We need a support for the sheet-steel chain guard along a roller deck. The guard weighs about 14 kg and rests on four of these supports; it has to come off for chain service.

Each support stands on the flat top of a 50 mm wide steel deck member, midway between two roller bearings. The bearing feet leave at least 100 mm free there. The underside of the guard's 2 mm top lies 90 mm above the deck member. One M8 x 12 screw holds the guard down at each support, from above.

The load is the guard's weight and an occasional knock. Yearly need: 240.

Three things are fixed: a height of 90 mm, a flat steel face to stand on and an M8 thread at the top. A piece of round bar, welded at its foot, does it all without bending or a separate nut, so the post is sawn from 20 mm S235 bar and tapped.

The diameter leaves 6 mm of steel round the thread and a broad rim for the guard to sit on. It takes little of the 100 mm between the bearing feet, so there is room for the weld and for a spanner on the bearing bolts.

The M8 hole is 22 mm deep. The screw passes 2 mm of sheet and enters by 10 mm, so it can't bottom before the guard is tight. Solid bar has no cavity, so it needs no vent for welding.

The model, in FreeCAD:

```python
"""Guard post."""

import FreeCAD as App
import Part
from FreeCAD import Vector

DECK_TOP = 500
GUARD_T = 2
GUARD_TOP = 592
GUARD_POST_D = 20
GUARD_POST_H = GUARD_TOP - GUARD_T - DECK_TOP
CORE_TAP = 22

height = GUARD_POST_H

post = Part.makeCylinder(GUARD_POST_D / 2, height)
post = post.cut(Part.makeCylinder(8 / 2, CORE_TAP, Vector(0, 0, height - CORE_TAP)))

result = post
Part.show(result)
```
